This upright plate ends one side of a rail cart's box beam and passes the wheel's load into the beam. We need 800 a year.

Datum: the wheel axle's centre, X toward the cart's end, Z up.

- At X -560 it is welded end to end to a 20 mm thick web.
- It stands on a flange whose top is at Z -45, and reaches the deck's underside at Z 388.
- A bent seat for the bearing housing lies below it: top face at Z 94, back of its vertical leg at X -94, outside bend radius 37.
- The end plate's inner face is at X 373.
- An M20 nut with a 37 mm washer sits on the seat at X 97 and must be reached with a spanner.
- A cable grommet for a 30 mm hole goes at X 305, Z 180.

Worst load: 31 kN upward from the seat. Outdoor use, painted with the frame.

The plate has to match a 20 mm web in line and fit round a bent seat, so I cut it from 20 mm S355 by plasma. Above the nut's window 224 mm of height remains, and 31 kN over 20 x 224 mm is only 7 MPa in shear. The thickness follows the neighbour, not the load.

The lower edge runs along the flange to X -94, then up the back of the seat's leg and along its top. The inner corner has the seat's own 37 mm radius, so the two lie close for welding.

A window 100 mm wide and 70 mm high opens onto the seat at the bolt. It clears the washer by about 31 mm a side for the spanner and leaves 224 mm of plate above. Its upper corners are rounded to 12 mm. A hand puts the washer and nut in there, and an edge left sharp from the plasma would cut it and hold paint poorly, so the window's edges are broken by 0.5 mm on both faces.

The end at X -560 is bevelled at 45 degrees from both faces down to a 2 mm root, so the butt weld can go right through. The grommet gets its 30 mm hole.

The model, in CadQuery:

```python
"""Web end."""

import cadquery as cq

flange_d = 340
axle_y, axle_z = 1400, flange_d / 2
deck_length = 3600
deck_top = 570
deck_t = 12
overhang = 12
under = deck_top - deck_t
end_t = 15
web_t = 20
flange_t = 25
end_y = deck_length / 2 - overhang - end_t  # inner face of the end plates
belly_z = 100
floor_z = belly_z + flange_t
web_splice = 840
root_face = 2  # at each butt weld one plate is bevelled at 45 degrees down to this
edge_break = 0.5  # on the cut edges that a hand can meet; those that are welded stay square
housing_gap, shim_t = 80, 2  # the shims are chosen at assembly, until all four wheels bear and the axles are square
seat_gap = housing_gap + shim_t
seat_t = 12
seat_r = 25
seat_top, leg_back = axle_z + seat_gap + seat_t, seat_gap + seat_t
nose = end_y - axle_y
nut_window = (100, 70)
lead_hole_d, lead_hole_e, lead_hole_z = 30, 305, 350  # for the beacon's cable
foot_bolt = 97

back, (w, h) = web_splice - axle_y, nut_window
window_box = cq.selectors.BoxSelector(
    (foot_bolt - w / 2 - 1, seat_top + 1, -web_t),
    (foot_bolt + w / 2 + 1, seat_top + h + 1, web_t),
)


def web_end_blank():
    """X runs from the axle toward the end of the cart, Y up from 170 below the axle; the window takes the nut of the upper housing bolt."""
    corners = [(back, floor_z), (-leg_back, floor_z), (-leg_back, seat_top), (foot_bolt - w / 2, seat_top),
               (foot_bolt - w / 2, seat_top + h), (foot_bolt + w / 2, seat_top + h), (foot_bolt + w / 2, seat_top),
               (nose, seat_top), (nose, under), (back, under)]
    return (
        cq.Workplane("XY")
        .polyline(corners).close()
        .moveTo(lead_hole_e, lead_hole_z).circle(lead_hole_d / 2)
        .extrude(web_t / 2, both=True)
        .edges("|Z").edges(cq.selectors.NearestToPointSelector((-leg_back, seat_top, 0))).fillet(seat_r + seat_t)
        .edges("|Z").edges(window_box).fillet(12)
    )


result = (
    web_end_blank()
    .faces("<X").edges("|Y").chamfer((web_t - root_face) / 2)
    # The nut window's edges, on both faces
    .faces("|Z").edges(window_box).chamfer(edge_break)
)
```
